This plate joins a gantry's long beam to one of its legs, so that the beam can be levelled on site.

Datum: the beam's centreline at its underside, x along the beam.
- The beam is a box tube 200 wide with a 6 mm wall; the plate sits under it
- The leg's arm crosses below, 200 wide, its top 100 under the beam
- Four M20 levelling studs rise from a plate on the arm, at x = ±135 and y = ±65
- Nothing above the plate can be reached once it is in place
- Worst load: 18.5 kN down, with 8.6 kN m tipping the beam about its own length

Four per gantry, 160 a year.

The tipping moment governs. Over studs 130 apart it makes 66 kN, or 33 kN a stud. With the weight shared out, one pair is pushed with 38 kN each and the other pulled with 28.

The beam covers the studs' upper ends, so a nut there could never be turned. The holes are therefore tapped M20, and 20 mm of plate gives one diameter of thread. A pulled stud sits 32 inside the tube's wall. If 100 mm of plate shares its 0.9 kN m, the plate is bent with about 135 MPa, hence S355.

The plate is laser-cut, 340 x 200, with corners of 15, and welded to the beam. Its size leaves 35 beyond the studs' centres both ways. Across the beam it ends level with the tube's sides.

The model, in CadQuery:

```python
"""Beam plate. Origin: the middle of its lower face, 20 under the beam's underside."""

import cadquery as cq

THICK = 20
STUDS = [(u, v) for u in (-135, 135) for v in (-65, 65)]
SEAT_SIZE = (340, 200)

radius = 15
hole = 20

result = (
    cq.Workplane("XY")
    .box(*SEAT_SIZE, THICK, centered=(True, True, False))
    .edges("|Z")
    .fillet(radius)
    .cut(cq.Workplane("XY").pushPoints(STUDS).circle(hole / 2).extrude(THICK))
)
```
